The belt of a tracked robot is kept tight by a strong spring. This part anchors that spring in the track frame, through a threaded sleeve that adjusts the belt.

- The frame's side plates are 160 mm apart inside; its top and bottom plates are 130 mm apart. The spring's axis runs midway between all four.
- The sleeve has an M36 × 2 thread, 61 mm long, ending at the spring's end plate. That plate, with the belt slack, is the datum.
- The sleeve must be able to move 25 mm toward the spring, and a lock nut on the side away from it needs 12 mm of the thread. This leaves 24 mm along the axis for the part.
- The spring passes on up to 6.8 kN in normal use and 13 kN when the wheel hits an obstacle.
- Mud and water get in.
- 120 a year.

A plain block across the frame does this job. It is laser-cut from S355 plate, 160 × 120 × 20 mm, and welded to the side plates along its two 120 mm edges. The height leaves 5 mm above and below, so it does not have to fit the top and bottom plates.

The 20 mm thickness leaves a gap of 4 mm to the end plate and gives the sleeve ten turns of thread. The weakest section is through the hole. Taken as a beam resting on its ends, it carries 13,000 × 160 / 4 = 520 N m on (120 - 36) × 20² / 6 = 5,600 mm³, which is 93 MPa. The welded ends lower that further.

The M36 × 2 thread is drilled and tapped in a jig, right through on the block's centre. Bare steel would rust in the mud and water, and the sleeve would seize. So the block is painted with the frame, with its thread plugged, and the thread is greased before the sleeve goes in.

The model, in CadQuery:

```python
"""Spring abutment. z runs along the spring's axis toward the spring, from the face that the lock nut bears on; with the belt slack, the end plate is at z = 24."""

import cadquery as cq

CHEEK_GAP = 160
ABUTMENT_T = 20
SPRING_OD = 120
SLEEVE_THREAD = (36, 2)


def make_spring_abutment():
    return (
        cq.Workplane("XY")
        .box(CHEEK_GAP, SPRING_OD, ABUTMENT_T, centered=(True, True, False))
        .faces(">Z")
        .workplane()
        .hole(SLEEVE_THREAD[0])
    )


result = make_spring_abutment()
```
